An open toothed belt pulls the carriage of a take-out robot, and each end of the belt is held against a fixed anchor. Design the piece that holds one belt end there.

1. Belt: HTD 8M, 25 mm wide, polyurethane with steel cords. The back is 2.2 mm thick; the teeth are 3.3 mm high and 5 mm wide at the root, at 8 mm pitch.
2. The belt's smooth back lies on the anchor's flat face, 40 mm long by 46 mm high. The teeth point away from it.
3. The anchor has four M4 threads, 20 mm apart along the belt and 36 mm across it, centred on the belt.
4. Peak drive force 960 N, on top of the belt's pretension, reversing several times a minute for years, without creep.
5. The belt must come out for replacement.
6. 240 pieces a year.

Friction on a flat clamp would depend on screw tension, and polyurethane creeps under pressure. This grip holds the belt by its teeth instead. Five grooves at 8 mm pitch fill the anchor's 40 mm. To keep the slack run taut near either end of the travel, the belt needs a pretension of up to 960 N, so the tight run can pull with 960 + 960 = 1920 N. Each tooth then takes 1920 / 5 = 384 N, or about 4.7 MPa on its flank.

The grooves are 5.2 mm wide and 3.5 mm deep, 0.2 mm more than the tooth each way, so the plate presses on the land between the teeth. They have round ends because an end mill cuts them, and they stop about 1 mm short of the screw holes. The plate is 8 mm thick, which leaves 4.5 mm under a groove.

Its 45 mm width takes the four 4.5 mm clearance holes outside the belt. It is milled from 6061 bar, since a moulded or cast tooth form wouldn't repay its tool at 240 a year, and anodised.

The part in CadQuery (millimetres):

```python
"""Traverse belt grip."""

import cadquery as cq

CLEARANCE = {3: 3.4, 4: 4.5, 5: 5.5, 6: 6.6, 8: 9, 12: 13.5, 16: 17.5}
BELT_W = 25
BELT_8M = dict(pitch=8, tooth=3.3, root=5)
CLAMP_W = 45
CLAMP_BOLTS = (20, 36)
GRIP_T = 8
ANCHOR_L = 40


belt = BELT_8M
length = ANCHOR_L
bolts = CLAMP_BOLTS
hole = CLEARANCE[4]

plate = (
    cq.Workplane("XY")
    .rect(length, CLAMP_W)
    .extrude(-GRIP_T)
    .edges("|Z")
    .fillet(2)
)

belt_grooves = (
    cq.Workplane("XY")
    .rarray(belt["pitch"], 1, length // belt["pitch"], 1)
    .slot2D(BELT_W - 0.8 + belt["root"] + 0.2, belt["root"] + 0.2, 90)
    .extrude(-(belt["tooth"] + 0.2))
)

result = (
    plate.cut(belt_grooves)
    .faces(">Z")
    .workplane(origin=(0, 0, 0))
    .rarray(*bolts, 2, 2)
    .hole(hole)
)
```
